Needed: 1,000 pinions a year that take a servo motor's torque to a robot wrist's bending axis.

All distances run from the shoulder on the motor's shaft.
- Shaft: 24 mm, 35 mm long, with an 8 mm wide key and an M8 thread in its end.
- Mating wheel: 65 teeth, module 2, 20° pressure angle, axis 96 mm away, teeth from 57 to 75 mm.
- A second wheel on that same axis, 124 mm across, lies from 21 to 39 mm. A third, 144 mm across, starts at 91 mm.
- The pinion goes in with the motor, through a 110 mm opening that narrows to 104 mm behind the motor's pilot.
- Peak torque 23 N m, at up to 2,650 rpm, in grease.
- The motor must come off with the pinion on it.

The centre distance settles the teeth: 96 mm at module 2 means 96 in all, so 31 here. That makes the pinion 66 mm across the tips, and it passes the motor's opening easily.

The teeth sit far out, from 56 to 76 mm, 1 mm beyond the mating wheel at each side. Behind them is a plain 42 mm hub. Teeth over the full length would pass the second wheel with only 1 mm to spare; the hub leaves 13 mm.

At peak the tooth force is 23 / 0.031 = 742 N, about 57 MPa at the root over 18 mm of contact. Wear matters more, so 16MnCr5 is hobbed, case-hardened and ground.

The 24 mm bore has a broached keyway and runs right through, so that a long M8 bolt with a washer can draw the pinion against the shoulder.

The model, in FreeCAD:

```python
"""J5 pinion."""

import math
import FreeCAD as App
import Part
from FreeCAD import Vector

Z = Vector(0, 0, 1)


def sin(degrees):
    return math.sin(math.radians(degrees))


def cos(degrees):
    return math.cos(math.radians(degrees))


LEAD_IN = 0.8
KEY = (8, 7, 4)  # DIN 6885: width, height, depth in the shaft
BACKLASH = 0.12
MODULE, TEETH = 2, 31
START, WIDTH = 56, 20
BORE, HUB, LENGTH = 24, 42, 76


def keyway_top(d):
    return d / 2 - KEY[2] + KEY[1] + 0.3


def keyway(d, start, end):
    """A hub's keyway, toward +x."""
    return Part.makeBox(keyway_top(d), KEY[0], end - start, Vector(0, -KEY[0] / 2, start))


def flank(module, teeth, backlash=BACKLASH):
    """An involute flank from root to tip: radius, and the angle from the tooth's middle in degrees."""
    pitch = module * teeth / 2
    base, root, tip = pitch * cos(20), pitch - 1.25 * module, pitch + module

    def involute(r):
        angle = math.acos(min(base / r, 1))
        return math.tan(angle) - angle

    half = (math.pi * module / 2 - backlash) / (2 * pitch) + involute(pitch)
    return [(r, math.degrees(half - involute(r))) for r in (root + (tip - root) * k / 4 for k in range(5))]


def spline(points):
    curve = Part.BSplineCurve()
    curve.interpolate(points)
    return curve.toShape()


side, step = flank(MODULE, TEETH), 360 / TEETH
rising, falling = ([Vector(r * cos(a), sign * r * sin(a), START) for r, a in side] for sign in (-1, 1))
root, foot = side[0]
tip = side[-1][0]
tooth = [
    spline(rising),
    Part.Arc(rising[-1], Vector(tip, 0, START), falling[-1]).toShape(),
    spline(falling[::-1]),
    Part.LineSegment(falling[0], Vector(root * cos(step - foot), root * sin(step - foot), START)).toShape(),
]
edges = [edge.rotated(Vector(0, 0, 0), Z, k * step) for k in range(TEETH) for edge in tooth]
rim = Part.Face(Part.Wire(edges)).extrude(Vector(0, 0, WIDTH))

# a hub with the toothed rim on it
hub = HUB / 2
wheel = rim.multiFuse([
    Part.makeCone(hub - 0.5, hub, 0.5),
    Part.makeCylinder(hub, START - 0.5, Vector(0, 0, 0.5)),
]).removeSplitter()

# the bore, with a lead-in at each end
bore = BORE / 2
wheel = wheel.cut(Part.makeCylinder(bore, LENGTH))
wheel = wheel.cut(Part.makeCone(bore + LEAD_IN, bore, LEAD_IN))
wheel = wheel.cut(Part.makeCone(bore, bore + LEAD_IN, LEAD_IN, Vector(0, 0, LENGTH - LEAD_IN)))
wheel = wheel.cut(keyway(BORE, 0, LENGTH))

result = wheel
Part.show(result)
```
